- Closes the front of a joint's motor and carries the rotor's front bearing and its grease seal.
- Datum: the rotor axis and the motor cup's front face, z = 0; the gear lies toward minus z.
- Housing bore: 70 H7. The part centres in it.
- Motor cup: 50 mm bore, to be centred by this part. The motor's winding in it is 45.8 mm across and begins at z = 1.
- Gear: its brim bears on the part at z = -3. Its cup, 35.1 mm inside, surrounds whatever reaches forward.
- Eight M3 screws on 64 mm, the first at 22.5°, clamp gear, part and cup together.
- Bearing: 15 x 24 x 5 mm, bonded, front face at z = -5.5.
- Seal: 15 x 26 x 7 mm. The gear's turning hub ends at z = -15.
- Rotor speed 3,030 rpm; up to 70 °C.
- 900 a year.

Everything here serves the rotor's alignment. The bearing seat and the 49.97 mm spigot for the motor cup are turned in one chucking, so the stator and the bearing share an axis. The rim is 69.99 mm, h6, for the housing bore.

The plate is 3 mm thick, as the gear's position asks, with eight 3.4 mm holes. Bearing and seal need more depth than that, so a 31 mm boss reaches forward into the gear's cup, with 2 mm of air round it. It ends at z = -14, 1 mm short of the turning hub. A lip of 21.4 mm bore separates bearing and seal.

The bearing seat is 24.02 mm, which leaves a thin, even gap for the adhesive. I choose C45 because it expands with the bearing's ring, so that gap hardly changes as the joint warms. The part is turned from bar, then drilled.

CAD program (FreeCAD, mm):

```python
"""Small front flange, drawn in its joint's coordinates: the brief's z = 0, the motor cup's front face, lies at z = -23.5 here."""

import math
import FreeCAD as App
import Part
from FreeCAD import Vector

CLEAR = {2: 2.4, 2.5: 2.9, 3: 3.4, 4: 4.5, 5: 5.5, 6: 6.6, 8: 9}
FIT = 0.03                  # off the shaft at a pilot
GEAR_FIT = 0.01             # off the shaft at the pilots that centre the gear, h6 in H7
BEARING_BOND = 0.02         # play round a bonded outer ring
SEAL_W = 7                  # round the rotor shaft
REGISTER = 1.5


def ring_of(d, angles):
    return [(d / 2 * math.cos(math.radians(a)), d / 2 * math.sin(math.radians(a))) for a in angles]


def evenly(count, start=0):
    return [start + 360 * k / count for k in range(count)]


class Module:
    """One size of joint. z runs from the output to the cap, z = 0 on the port's axis; the port looks along +x."""

    def __init__(self, screw, spline_w, spline_z, brim, roller_d, roller_w, gear_pcd, gear_screws, plate,
                 bearing, seal_d, boss_d, hub_end, stator_d):
        self.screw, self.plate, self.bearing = screw, plate, bearing
        self.roller_d, self.seal_d, self.boss_d, self.stator_d = roller_d, seal_d, boss_d, stator_d
        self.gear_spots = ring_of(gear_pcd, evenly(gear_screws, 180 / gear_screws))
        self.inner_z = spline_z + spline_w                      # the crossed roller bearing's rings
        self.outer_z = self.inner_z + 1
        self.hat_z = self.outer_z + roller_w                    # the flexspline's brim
        self.front_z = self.hat_z + brim
        self.cup_z = self.front_z + plate
        self.front_bearing_z = self.cup_z - 0.5 - bearing[2]
        self.seal_z = hub_end + 1


SMALL = Module(
    screw=3,
    # gear, motor and brake
    spline_w=6, spline_z=-50, brim=2.5,
    roller_d=70, roller_w=14, gear_pcd=64, gear_screws=8, plate=3,
    bearing=(15, 24, 5), seal_d=26, boss_d=31, hub_end=-38.5,
    stator_d=50)


def broken(corners):
    """An outline whose corners may carry a third number, their chamfer."""
    points = []
    for before, here, after in zip(corners[-1:] + corners[:-1], corners, corners[1:] + corners[:1]):
        if len(here) == 2:
            points.append(here)
        else:
            for other in (before, after):
                share = here[2] / math.dist(here[:2], other[:2])
                points.append((here[0] + (other[0] - here[0]) * share, here[1] + (other[1] - here[1]) * share))
    return points


def turned(profile):
    """Revolves a profile of (radius, z) about the z axis."""
    points = [Vector(r, 0, z) for r, z in broken(profile)]
    half = Part.Face(Part.makePolygon(points + points[:1]))
    return half.revolve(Vector(0, 0, 0), Vector(0, 0, 1), 360)


def drilled(shape, z, spots, d, depth):
    """Holes down into a level face at height z; the spots are the piece's x and y."""
    return shape.cut([Part.makeCylinder(d / 2, depth, Vector(x, y, z - depth)) for x, y in spots])


def front_flange_profile(m):
    outer, lip, r = (m.bearing[1] + BEARING_BOND) / 2, m.bearing[1] / 2 - 1.3, (m.roller_d - GEAR_FIT) / 2
    spigot = m.stator_d / 2 - FIT / 2
    return [(m.seal_d / 2, m.seal_z, 0.5), (m.boss_d / 2, m.seal_z, 0.5), (m.boss_d / 2, m.front_z), (r, m.front_z, 0.3), (r, m.cup_z, 0.4), (spigot, m.cup_z), (spigot, m.cup_z + REGISTER, 0.3),
            (spigot - 1.1, m.cup_z + REGISTER), (spigot - 1.1, m.cup_z - 0.3), (outer, m.cup_z - 0.3, 0.4), (outer, m.front_bearing_z), (lip, m.front_bearing_z), (lip, m.seal_z + SEAL_W), (m.seal_d / 2, m.seal_z + SEAL_W)]


m = SMALL

part = turned(front_flange_profile(m))
part = drilled(part, m.cup_z, m.gear_spots, CLEAR[m.screw], m.plate)

result = part
Part.show(result)
```
